Turning a knob on the eyepiece bridge moves one eyepiece sideways. Inside, a brass M6 screw should shift a nut, and a steel pin of 3 x 8 mm in the nut's foot swings the eyepiece's plate.

Datum is the screw's axis. The nut travels 7.3 mm either way from its middle position, in a pocket 10 mm wide whose roof is 6 mm above the axis. Along the screw there are 9 mm free beyond the travel at the inner end, counted from the nut's middle, and 8 mm at the outer. The plate lies from 24 to 27 mm below the axis; the pin must reach through its slot, and the nut must not touch it.

The pin pushes with about 10 N. Users adjust it before each operation, and no oil may reach the prisms nearby. Four per microscope, 1,800 a year.

No oil is allowed, so the nut is acetal, which slides dry on brass and on the pocket's walls. The pocket keeps it from turning: at 9.94 mm wide it has 0.03 mm of play on each side.

It is 8 mm long on the screw, or eight turns of M6, and fits the free space at both ends of travel. The push acts about 25 mm below the axis, and the couple puts some 32 N on each end of the thread. That is little for acetal.

The top stands 5.5 mm above the axis, 0.5 mm under the roof. The foot ends at 23.7 mm, so it passes 0.3 mm over the plate. A reamed hole takes 4.5 mm of the pin, and its flat floor stops the pin there. The other 3.5 mm cross that gap and the whole slot, so the pin ends 0.2 mm beyond the plate, where there is room for it. Pressed in 5 mm, it would end 0.3 mm short of the plate's far face and miss the need to reach through. It bears on the slot with only about 1.1 N/mm² at 10 N.

The hole is reamed to 2.95 mm, 0.05 mm under the pin's size. At 3.00 mm, a size for pressing into metal, it would not hold the pin for long: acetal creeps, and the pin could work loose and drop out through the slot.

A small block like this would suit a mould at larger numbers; at 1,800 I mill it from bar, then tap it in a jig.

The model, in build123d:

```python
"""Spacing nut."""

import math
from build123d import *

ADD = Mode.ADD
CUT = Mode.SUBTRACT
PZ = Rot(0, 0, 0)
PX = Rot(0, 90, 0)
NX = Rot(0, -90, 0)
SCREW_D = 6
TUBE_TOP = 68
BRIDGE_HALF = 40
BRIDGE_KNOBS = [Pos(BRIDGE_HALF, 34, 95) * PX, Pos(-BRIDGE_HALF, 34, 95) * NX]
SPACING_Y, SPACING_Z = tuple(BRIDGE_KNOBS[0].position)[1:]
SPACING_NUT = (8, 10)


def corners(points, inset=0.0, closed=True):
    """Lines and tangent arcs through an outline's corners, moved inward by inset."""
    spots, stops = [Vector(p[0], p[1]) for p in points], []
    for k, here in enumerate(spots):
        if not closed and k in (0, len(spots) - 1):
            stops.append((here,))
            continue
        a, b = (here - spots[k - 1]).normalized(), (spots[(k + 1) % len(spots)] - here).normalized()
        turn = math.atan2(a.cross(b).Z, a.dot(b))
        inward = Vector(-a.Y - b.Y, a.X + b.X).normalized()
        here += inward * (inset / math.cos(turn / 2))
        if len(points[k]) == 2:
            stops.append((here,))
            continue
        radius = max(points[k][2] - math.copysign(1, turn) * inset, 0.5)
        reach, sag = radius * math.tan(abs(turn) / 2), math.copysign(radius / math.cos(turn / 2) - radius, turn)
        stops.append((here - a * reach, here + inward * sag, here + b * reach))
    edges = []
    for k, stop in enumerate(stops):
        if len(stop) == 3:
            edges.append(Edge.make_three_point_arc(*stop))
        if (closed or k < len(stops) - 1) and (stops[(k + 1) % len(stops)][0] - stop[-1]).length > 1e-6:
            edges.append(Edge.make_line(stop[-1], stops[(k + 1) % len(stops)][0]))
    return Wire(edges)


def plane(axis, at):
    return {"x": Plane.YZ.offset(at), "y": Plane.XZ.offset(-at), "z": Plane.XY.offset(at)}[axis]


def sketch(axis, at, points, inset=0.0):
    with BuildSketch(plane(axis, at)) as drawn:
        add(Face(corners(points, inset)))
    return drawn.sketch


def oblong(u0, u1, v0, v1, radius=0):
    return [(u, v, radius) if radius else (u, v) for u, v in ((u0, v0), (u1, v0), (u1, v1), (u0, v1))]


def prism(axis, points, start, end, mode=ADD, inset=0.0):
    extrude(sketch(axis, start, points, inset), end - start, dir=tuple(float(axis == a) for a in "xyz"), mode=mode)


def block(x0, x1, y0, y1, z0, z1, radius=0, mode=ADD):
    prism("z", oblong(x0, x1, y0, y1, radius), z0, z1, mode)


def boss(d, start, end, *places, mode=ADD):
    with Locations(*[place * Pos(0, 0, (start + end) / 2) for place in places or [PZ]]):
        Cylinder(d / 2, end - start, mode=mode)


def bore(d, start, end, *places):
    boss(d, start, end, *places, mode=CUT)


(length, width), foot = SPACING_NUT, TUBE_TOP + 3.3 - SPACING_Z
with BuildPart() as nut:
    block(-length / 2, length / 2, 0.03 - width / 2, width / 2 - 0.03, foot, 5.5)
    bore(SCREW_D, -length, length, PX)
    bore(2.95, foot, foot + 4.5)  # a press fit in acetal for the pin of 3, which stops at the flat floor

result = nut.part
```
